This is the fixed half of a glazing robot's telescopic boom. Distances run forward from the boom's pivot. An 80 mm square tube slides inside it by 600 mm; drawn in, its rear end lies 78 mm behind the pivot. Guide pads need 6 mm between the two on every side, and the front ones, 60 mm long, sit at 898 mm with two M10 pegs each, 15 mm either side of their middle. Ahead of 435 mm it takes 3.2 kN·m of bending and 1.0 kN·m of twist. An M10 stop screw enters the right side at 590 mm, 15 below the middle; a cable chain's end takes two M5 screws on the left at 568 and 582 mm, 35 above it. 150 a year.

The slider and its pads ask for 92 mm inside, all round. Stock 100 × 100 × 4 tube has exactly that, so the bore needs no machining if the tube is ordered with its inside weld bead scarfed flush. The slider's rear pads run along these walls, and a bead would catch them.

In S355 it is strong enough: 3.2 kN·m on a modulus of 46 cm³ is 70 MPa. A closed square section also suits the twist, with about 14 MPa of shear.

It runs from 85 mm behind the pivot to 930 mm ahead, 1,015 mm in all. That covers the slider's rear end by 7 mm and the front pads by 2 mm. Both ends are sawn square.

The holes are drilled in a jig. The peg holes go through all four walls at 883 and 913 mm. A 4 mm wall is thin for M10, so the threads are cut after welding, together with the plates that thicken the wall there. The stop hole lies near mid-height, where bending stress is low. Red paint outside, with the threads masked; the bore stays bare and is greased, because the rear pads would scrape paint off.

The model, in build123d:

```python
"""Outer tube."""

from math import acos, sin, tan
from build123d import *

X = Vector(1, 0, 0)
Z = Vector(0, 0, 1)
STROKE = 600
BOOM_TUBE, BOOM_WALL, BOOM_Z, BOOM_TAIL, BOOM_MOUTH = 100, 4, 135, -85, 930
PAD_PEGS = (15, -15)
FRONT_PAD_Y = 898
STOP_SCREW = (590, 120)
CHAIN_Z = 170
CHAIN_ARM_Y = 310
CHAIN_BOOM_Y = CHAIN_ARM_Y + STROKE / 2
CHAIN_SCREWS = (28, 42)


def at(x, y, z, way=Z, across=None):
    """A place whose z axis points along way."""
    return Plane((x, y, z), x_dir=across, z_dir=way).location


def rounded_face(points):
    """A polygon through (x, y) or (x, y, corner radius)."""
    ends = []
    for before, here, after in zip(points[-1:] + points, points, points[1:] + points[:1]):
        p, r = Vector(*here[:2]), here[2] if len(here) > 2 else 0
        a, b = (Vector(*before[:2]) - p).normalized(), (Vector(*after[:2]) - p).normalized()
        half = acos(max(-1, min(1, a.dot(b)))) / 2
        ends.append((p + a * (r / tan(half)), p + (a + b).normalized() * (r / sin(half) - r), p + b * (r / tan(half))) if r else (p, None, p))
    return chained(ends)


def chained(ends):
    edges = []
    for (start, middle, end), following in zip(ends, ends[1:] + ends[:1]):
        if middle is not None:
            edges.append(Edge.make_three_point_arc(start, middle, end))
        if (following[0] - end).length > 1e-6:
            edges.append(Edge.make_line(end, following[0]))
    face = Face(Wire(edges))
    return face if face.normal_at().Z > 0 else -face


class BoxSection(BaseSketchObject):
    """Stock rectangular tube, with a corner radius of one and a half walls."""

    def __init__(self, w, h, wall):
        outer, inner = (rounded_face([(sx * (w / 2 - t), sy * (h / 2 - t), 1.5 * wall - t) for sx, sy in ((1, 1), (-1, 1), (-1, -1), (1, -1))]) for t in (0, wall))
        super().__init__(Face(outer.outer_wire(), [inner.outer_wire()]))


UP_FROM = (Align.CENTER, Align.CENTER, Align.MIN)


def boss(d, length, start=(0, 0, 0), way=Z, mode=Mode.ADD):
    with Locations(at(*start, way)):
        Cylinder(d / 2, length, align=UP_FROM, mode=mode)


def bore(d, depth, start=(0, 0, 0), way=Z):
    boss(d, depth, start, way, Mode.SUBTRACT)


def through(d, way, *points):
    for p in points:
        bore(d, 2400, Vector(p) - way * 1200, way)


with BuildPart() as part:
    with BuildSketch(Plane.XZ.offset(-BOOM_TAIL)):
        BoxSection(BOOM_TUBE, BOOM_TUBE, BOOM_WALL)
    extrude(amount=BOOM_TAIL - BOOM_MOUTH)
    for way in (X, Z):
        through(10, way, *[(0, FRONT_PAD_Y + y, 0) for y in PAD_PEGS])
    bore(10, BOOM_TUBE, (0, STOP_SCREW[0], STOP_SCREW[1] - BOOM_Z), X)
    for y in CHAIN_SCREWS:
        bore(5, BOOM_TUBE, (0, CHAIN_BOOM_Y - y, CHAIN_Z - BOOM_Z), -X)

result = part.part
```
